Between a gear motor and the shaft it drives there can be 0.9 mm of sideways misalignment, and this link must pass up to 1.5 N m across it at up to 110 rpm, without lubrication, in two places per machine or 1,000 a year. The motor's metal dog ends in a flat face with a slot along y, 4.1 mm wide, 0.5 mm wider each side at its mouth, 4 mm deep and 1.5 mm off the axis towards x. Measured from that face, the driven steel shaft, 9.5 or 10 mm across, begins at 4 mm with a tang along x, 4 mm thick, 7.5 mm long, bevelled 1 mm each side at its end and 1.5 mm off towards y, and a 19.8 mm bore round the driven axis runs from 3 mm to a shoulder at 11.5 mm with a 16.5 mm hole; the link is laid in this bore, then the motor is pushed into place blind, and in one of the two places the driven shaft follows, blind too.

Two parallel shafts out of line call for an Oldham disc, which slides one way in the dog and the other way on the tang. Acetal, turned and milled from bar, slides on metal without grease.

At 18 mm across it has 0.9 mm to move in the 19.8 mm bore, yet cannot pass the 16.5 mm hole, so it needs no fastening. The tongue is 4 mm thick and 3.8 mm long. The body is 10.7 mm long, which leaves 0.3 mm to the dog and 0.5 mm to the shoulder.

The slot for the tang is 4.1 mm wide and 7.5 mm deep. Its mouth opens 1.2 mm each side to catch the tang blind. Tongue and slot are 1.5 mm off centre like their partners, so they fit one way only. When the motor goes in, the disc can lie 0.9 mm off in its bore and the motor 0.9 mm off the other way, 1.8 mm in all. The dog's mouth catches only 0.55 mm, so a square tongue could miss it by 1.25 mm; the tongue's end is therefore bevelled 1.3 mm at 45° along both sides.

On the 9.5 mm shaft's tang, 1.5 N m makes two forces of 380 N, 4 mm apart, one of them on 15 mm²: 25 MPa, which acetal bears. The bevel and the dog's mouth leave 1.7 mm of the tongue's depth to bear, and only 1.2 mm when the disc lies against the shoulder, but there the forces are smaller: on the outer 5 mm at each end alone they are 125 N, 12 mm apart, or 21 MPa at most.

The model, in CadQuery:

```python
"""Drive disc. z = 0 is the body's face towards the dog, 0.3 mm from the dog's own face; the tongue points down from it."""

import cadquery as cq

HUB = 20
DOG_SLOT = 4.1
TANG = 4
TANG_LONG = 7.5
OFFSET = 1.5
DISC_LEAD = 1.2
DISC = 18
DISC_LONG = 10.7
TONGUE_LONG = 3.8
TONGUE_LEAD = 1.3  # with the dog's mouth, catches 1.8 of offset


def drive_slot(depth, lead):
    """An off-centre slot along y, down from z = 0, with a lead-in."""
    return (
        cq.Workplane("XZ", origin=(OFFSET, 0, 0))
        .moveTo(0, -depth)
        .lineTo(DOG_SLOT / 2, -depth)
        .lineTo(DOG_SLOT / 2, -lead)
        .lineTo(DOG_SLOT / 2 + lead, 0)
        .lineTo(0, 0)
        .mirrorY()
        .extrude(HUB, both=True)
    )


tongue_sides = (
    cq.Workplane("XY", origin=(OFFSET, 0, 0))
    .rarray(TANG + DISC, 1, 2, 1)
    .rect(DISC, DISC)
    .extrude(-TONGUE_LONG)
)

disc = (
    cq.Workplane("XY", origin=(0, 0, -TONGUE_LONG))
    .circle(DISC / 2)
    .extrude(TONGUE_LONG + DISC_LONG)
    .cut(tongue_sides)
    .faces("<Z")
    .edges("|Y")
    .chamfer(TONGUE_LEAD)
    .cut(
        drive_slot(TANG_LONG, DISC_LEAD)
        .rotate((0, 0, 0), (0, 0, 1), 90)
        .translate((0, 0, DISC_LONG))
    )
)

result = disc
```
